A light robot arm needs a forearm that hangs from the outer side of its elbow, in one shape for left and right. From the elbow axis and the arm's middle plane, the elbow's hub face lies 33.5 mm outward (32 mm across, six M3 threads on a 24 mm circle, an 8 mm pilot), the elbow's 38 mm radius barrel ends at 26 mm with four screw heads that reach 27.7 mm, and the wrist drive, 63 × 44 mm and 47 mm long, rests its face 205 mm below the axis on four M3 screws (7 mm to front and rear of the arm's axis, 22 mm outward and 23 mm inward), with a 32 mm hub passing through. The elbow bends 120° forward, the wrist's flat lead, which leaves the barrel's end 30.5 mm behind the elbow axis, must cross it and its plug needs a 10.5 × 6 mm way, the outside may reach 50 mm from the arm's axis, the claw may see 23 N sideways 264 mm below the elbow, and six are needed a year.

Hanging on one side is the hard part: 23 N at the claw bends the joint between disc and tube. That joint is a web 37 mm wide and up to 17 mm thick. At the tube's top the moment is 23 × 0.22 = 5.1 N m, and with the cable tunnels taken out the stress is about 4 MPa, low for nylon. Two 3 mm ribs carry the load on into the tube.

Powder printing makes disc, web and tube as one piece, with long, narrow passages that would be hard to mill. The lead rolls in a channel in the disc's upper half and runs down a tunnel to the wrist. There are two tunnels, so the same shape serves either arm. Apart from these, the channel's ends and the hub's seat and screws, the lower half of the disc is solid.

The disc misses the limit on the outside. It reaches only 46 mm outward, but at front and rear its rim lies 58 mm from the arm's axis, where 50 mm are allowed. Rounding the rim alone would open the lead's channel, which reaches 54 mm. Both must be drawn in there, the rim to 50 mm and the channel to 48 mm, and the lead tried in it through the whole bend.

The tube is 90 mm across with 2 mm walls and a 4 mm floor for the wrist drive. Its inner side is open down to 129 mm, so the drive can be put in, with threaded inserts for a hatch. Front and rear slope back at the top, so the elbow can bend.

The model, in build123d:

```python
"""Forearm."""

import math
from functools import cache
from build123d import *

UP = (0, 0, 1)
DOWN = (0, 0, -1)
OUT = (1, 0, 0)
IN = (-1, 0, 0)
BOTH = (1, -1)
CUT, KEEP = Mode.SUBTRACT, Mode.INTERSECT


def seat(x, y, z, way=UP):
    """Where a screw's head bears; way points from the work to the head."""
    return Location(Plane((x, y, z), z_dir=way))


def ring_of(count, circle, z, first=0, way=UP):
    turns = [math.radians(first + 360 * k / count) for k in range(count)]
    return [seat(circle / 2 * math.cos(t), circle / 2 * math.sin(t), z, way) for t in turns]


def sunk(seats, depth):
    return [s * Pos(0, 0, -depth) for s in seats]


def within(frame, seats):
    return [frame * s for s in seats]


def mirrored(half):
    """A whole outline from its right half."""
    return [*half, *((-u, v) for u, v in reversed(half) if u)]


CLEAR = {2: 2.4, 2.5: 2.9, 3: 3.4, 4: 4.5, 5: 5.5, 6: 6.6, 8: 9}
CAP_HEAD = {2: 3.8, 2.5: 4.5, 3: 5.5, 4: 7, 5: 8.5, 6: 10, 8: 13}
INSERT = {3: 5, 4: 6}  # lengths of the heat-set inserts
BLOCK_H = 13
BLOCK_FACE_SEATS = [seat(x, s * 7, BLOCK_H) for s in BOTH for x in (22, -23)]
HUB_FACE = 23
HUB_D = 32
HUB_PILOT = (8, 2)
HUB_SEATS = ring_of(6, 24, HUB_FACE)
WALL = 2.5
ARM_R = 45
BARREL_R = 38
BARREL_HALF = 26
ELBOW_MODULE = Pos(BARREL_HALF - WALL - BLOCK_H, 0, 0) * Rot(0, 90, 0)
DISC_X, DISC_SEAT, DISC_BLEND = (28, 46), 7, 12
DISC_CHANNEL, CHANNEL_DEEP, CHANNEL_FOOT = (19, 35), 13, -8
TUNNEL, TUNNEL_ENDS = (10.5, 6), ((24, -3), (5.5, -60))  # passes a servo plug; y and z of its ends
FOREARM_RIB, FOREARM_RIB_Y, FOREARM_RIB_T, WEB_FOOT = [(2, -45), (2, -54), (13, -60), (28, -94), (42, -140), (45, -140), (45, -45)], 13, 3, -56
FOREARM_TOP, FOREARM_RIDGE, FOREARM_CHAMFER, FOREARM_END, FOREARM_FLOOR, FOREARM_WALL, HATCH_END = -44, 19, -85, -209, 4, 2, -129
HATCH_SEATS = [seat(-11, s * y, z, IN) for y, z in ((35, -121), (13, -54)) for s in BOTH]
WRIST_MODULE = Pos(0, 0, FOREARM_END + FOREARM_FLOOR + BLOCK_H) * Rot(180, 0, 0)


def block(xs, ys, zs, mode=Mode.ADD, at=Location()):
    with Locations(at * Pos(sum(xs) / 2, sum(ys) / 2, sum(zs) / 2)):
        Box(abs(xs[1] - xs[0]), abs(ys[1] - ys[0]), abs(zs[1] - zs[0]), mode=mode)


def rods(seats, d, span, mode=Mode.ADD):
    """A cylinder over a span along each seat's axis."""
    with Locations(*sunk(seats, -sum(span) / 2)):
        Cylinder(d / 2, abs(span[1] - span[0]), mode=mode)


def holes(seats, d, depth):
    rods(seats, d, (-depth, 0), CUT)


def insert_holes(seats, d):
    holes(seats, d + 1, INSERT[d] + 2.5)


def screw_wells(seats, d, grip, hole=None):
    """A clearance hole under each seat, and a counterbore over it."""
    holes(seats, hole or CLEAR[d], grip + 1)
    rods(seats, CAP_HEAD[d] + 1, (0, 90), CUT)


def both_ways(half):
    return -half, half


def outline(points, plane=Plane.XY, radius=0):
    with BuildSketch(plane) as sketch:
        Polygon(*points, align=None)
        if radius:
            fillet(sketch.vertices(), radius)
    return sketch.sketch


def rounded(xs, ys, radius, plane=Plane.XY):
    return outline([(xs[0], ys[0]), (xs[1], ys[0]), (xs[1], ys[1]), (xs[0], ys[1])], plane, radius)


def trimmed(seats, d, span, body):
    """Bosses that end inside a sculpted wall."""
    with BuildPart() as bosses:
        rods(seats, d, span)
        add(body, mode=KEEP)
    return bosses.part


ORIGIN = [Location()]


def chamfered_tube(wall, ridge, near, far, end):
    """The arm's tube from end to near, cut back at front and rear from far to a ridge."""
    way = math.copysign(1, end - near)
    lean = wall * math.hypot(1, (ARM_R - ridge) / (far - near))
    slope = (ARM_R - ridge) / abs(far - near)
    with BuildPart() as tube:
        rods(ORIGIN, 2 * (ARM_R - wall), (near + way * wall, end))
        extrude(outline(mirrored([(ridge - lean, near), (ridge - lean + slope * abs(end - near), end)]), Plane.YZ), ARM_R + 1, both=True, mode=KEEP)
    return tube.part


def bossed_shell(outside, room, seats, core):
    """A shell with bosses that run along x from wall to wall."""
    bosses = trimmed(seats, 9.5, (-60, 60), core)
    with BuildPart() as shell:
        add(outside)
        add(room, mode=CUT)
        add(bosses)
    return shell.part


def forearm_body(wall):
    return chamfered_tube(wall, FOREARM_RIDGE, FOREARM_TOP, FOREARM_CHAMFER, FOREARM_END + (wall and FOREARM_FLOOR))


@cache
def forearm_shell():
    return bossed_shell(forearm_body(0), forearm_body(FOREARM_WALL), HATCH_SEATS[:2], forearm_body(1))


HATCH_GRIP = -HATCH_SEATS[0].position.X
TUNNEL_X = DISC_X[0] + CHANNEL_DEEP - TUNNEL[0] / 2 - 0.1
DISC_SEATS = within(ELBOW_MODULE, sunk(HUB_SEATS, -DISC_SEAT))
WRIST_SEATS = within(WRIST_MODULE, sunk(BLOCK_FACE_SEATS, -FOREARM_FLOOR))


def hatch_lugs(xs):
    """Lugs for the hatch's upper screws, under the forearm's top."""
    for at in HATCH_SEATS[2:]:
        block(xs, (at.position.Y - 4.5, at.position.Y + 4.5), (at.position.Z - 4.5, FOREARM_TOP - 1))


shell, along = forearm_shell(), [seat(0, 0, 0, OUT)]
with BuildPart() as disc:
    rods(along, 2 * BARREL_R, DISC_X)
    fillet(disc.edges().filter_by(GeomType.CIRCLE).sort_by(Axis.X)[-1], 3)
with BuildPart() as web:
    with BuildSketch(Plane.YZ.offset(DISC_X[0])) as waist:
        Circle(BARREL_R - 0.3)
        Rectangle(2 * FOREARM_RIDGE - 1, -WEB_FOOT, align=(Align.CENTER, Align.MAX))
        fillet(waist.vertices().filter_by_position(Axis.Y, FOREARM_TOP, -DISC_CHANNEL[0]), DISC_BLEND)
    extrude(amount=ARM_R)
    rods(ORIGIN, 2 * ARM_R - 0.6, (WEB_FOOT, CHANNEL_FOOT), KEEP)
with BuildPart() as ribs:
    for s in BOTH:
        extrude(outline(FOREARM_RIB, Plane.XZ.offset(s * FOREARM_RIB_Y)), FOREARM_RIB_T / 2, both=True)
    add(forearm_body(1), mode=KEEP)
with BuildPart() as arm:
    add(shell)
    block((-99, 0), both_ways(99), (HATCH_END, 0), CUT)
    add([disc.part, web.part, ribs.part])
    hatch_lugs((0, 10))
    with BuildSketch(Plane.YZ.offset(DISC_X[0])) as channel:
        Circle(DISC_CHANNEL[1])
        Circle(DISC_CHANNEL[0], mode=CUT)
        with Locations((0, CHANNEL_FOOT)):
            Rectangle(2 * BARREL_R, BARREL_R, align=(Align.CENTER, Align.MAX), mode=CUT)
        fillet(channel.vertices().filter_by_position(Axis.Y, CHANNEL_FOOT - 1, CHANNEL_FOOT + 1), 4)
    extrude(amount=CHANNEL_DEEP, mode=CUT)
    for s in BOTH:
        top, foot = (Vector(TUNNEL_X, s * y, z) for y, z in TUNNEL_ENDS)
        extrude(rounded(*(both_ways(size / 2) for size in TUNNEL), 1.5, Plane(top, x_dir=OUT, z_dir=foot - top)), (foot - top).length, mode=CUT)
    rods([ELBOW_MODULE], HUB_D + 0.6, (BLOCK_H, HUB_FACE), CUT)
    rods([ELBOW_MODULE], HUB_PILOT[0] + 0.3, (HUB_FACE, HUB_FACE + 3), CUT)
    screw_wells(DISC_SEATS, 3, DISC_SEAT)
    insert_holes(sunk(HATCH_SEATS, HATCH_GRIP), 3)
    holes([seat(0, 0, FOREARM_END, DOWN)], HUB_D + 2, FOREARM_FLOOR)
    holes(WRIST_SEATS, CLEAR[3], FOREARM_FLOOR)

result = arm.part
```
